A round circuit board sits at the back of a robot joint, and three 4 mm cables plus a 1.2 mm sensor lead go down through its middle. I need something that protects them from the board's edge and holds them on this fixed side while the joint turns.

Datum is the board's top, on the axis. The board is 1.6 mm thick with an 18 mm bore. An encoder ring turns 4.6 mm below the datum; keep at least 1 mm off it. Two M3 standoffs, 8 mm high, stand on a 76 mm circle at 30° and 150°. The cables come over from a plug at 210°, 37 mm out and 9 mm high. Components up to 6 mm tall fill the board elsewhere, apart from two more 9 mm plugs at 90° and 300°, which start 23 mm out or farther. Cable ties are 2.5 mm wide. It must come off for board changes. 150 a year.

The two standoffs carry the part 2 mm above the 6 mm components, with its arms clear of the taller plugs, and a sleeve hangs down from it through the board. At 17.8 mm outside, the sleeve has 0.2 mm of play in the bore. It ends 1 mm below the board, which covers the sharp glass-fibre edge and still leaves 2 mm to the turning ring. A 0.8 mm wall keeps 16.2 mm open for the cables.

Two arms, 7.5 mm wide and 2.5 mm thick, run to the standoffs. Once the cable tie is cut and the cables and sensor lead are unplugged, two M3 screws release the part. The sleeve is a closed ring, so the plugs are then drawn through it one after another; the largest are 10 x 5.2 mm across.

The blade for the cable tie stands at 30°, opposite the plug, so the cables come over in a bend and lie flat on its face. It is 12 mm wide for three cables, with a flute for the sensor lead and a lip over the tie. Sleeve, arms and blade in one piece are awkward to machine, so it is printed in PA12, which also insulates.

The part in CadQuery (millimetres):

```python
"""Harness guide large. Stands on two standoffs over the drive board, whose top is z = 0: it lines the board's bore, and holds the harness on the joint's fixed side."""

import cadquery as cq

PRINT_PLAY = 0.2  # off a printed sleeve's diameter
CLEAR = {3: 3.4}

BOARD_T = 1.6
GAUGE_LEAD = 1.2
PCD, TUBE_BORE, CORE, TIE_OFF = 76, 18, 4, 3
GUIDE_STANDOFF_H, GUIDE_T, GUIDE_WALL, GUIDE_TURN = 8, 2.5, 0.8, -60  # the harness guide over a drive board
BLADE_T = 4
BLADE_LIP = 1
REAR_TIE_Z = 13.5
CABLE_TIE = (2.5, 1)


def make_blade(foot, tie_z):
    """The three strands lie side by side on its face, toward -y; a lip keeps the cable tie on, and a flute takes the gauges' lead."""
    face, top = TIE_OFF + CORE / 2, tie_z + CABLE_TIE[0] / 2 + 1.5
    blade = cq.Workplane("XY")
    for z0, thick in ((foot, BLADE_T), (top - 1.2, BLADE_T + BLADE_LIP)):
        blade = blade.union(
            cq.Workplane("XY", origin=(0, face + thick / 2, z0))
            .rect(3 * CORE, thick)
            .extrude(top - z0)
            .edges("|Z")
            .fillet(1)
        )
    flute = (
        cq.Workplane("XY", origin=(0, face, foot))
        .slot2D(2 * GAUGE_LEAD, GAUGE_LEAD, 90)
        .extrude(top - foot)
    )
    return blade.cut(flute)


# Bore and outside of a printed sleeve that lines the harness's way.
outside = TUBE_BORE - PRINT_PLAY
bore = outside - 2 * GUIDE_WALL
foot = GUIDE_STANDOFF_H
blade = make_blade(foot, REAR_TIE_Z).rotate((0, 0, 0), (0, 0, 1), GUIDE_TURN)

plate = cq.Workplane("XY", origin=(0, 0, foot)).circle(outside / 2 + 1.5).extrude(GUIDE_T)
for angle in (30, 150):
    arm = (
        cq.Workplane("XY", origin=(PCD / 4, 0, foot))
        .slot2D(PCD / 2 + 7.5, 7.5)
        .extrude(GUIDE_T)
        .rotate((0, 0, 0), (0, 0, 1), angle)
    )
    plate = plate.union(arm)

sleeve = (
    cq.Workplane("XY", origin=(0, 0, -BOARD_T - 1))
    .circle(outside / 2)
    .extrude(foot + BOARD_T + 1)
    .faces("<Z")
    .edges()
    .chamfer(0.3)
)

guide = (
    plate.union(sleeve)
    .faces(">Z")
    .workplane(origin=(0, 0, 0))
    .hole(bore)
    .faces(">Z")
    .workplane(origin=(0, 0, 0))
    .polarArray(PCD / 2, 30, 120, 2, fill=False)
    .hole(CLEAR[3])
    .union(blade)
)

result = guide
```
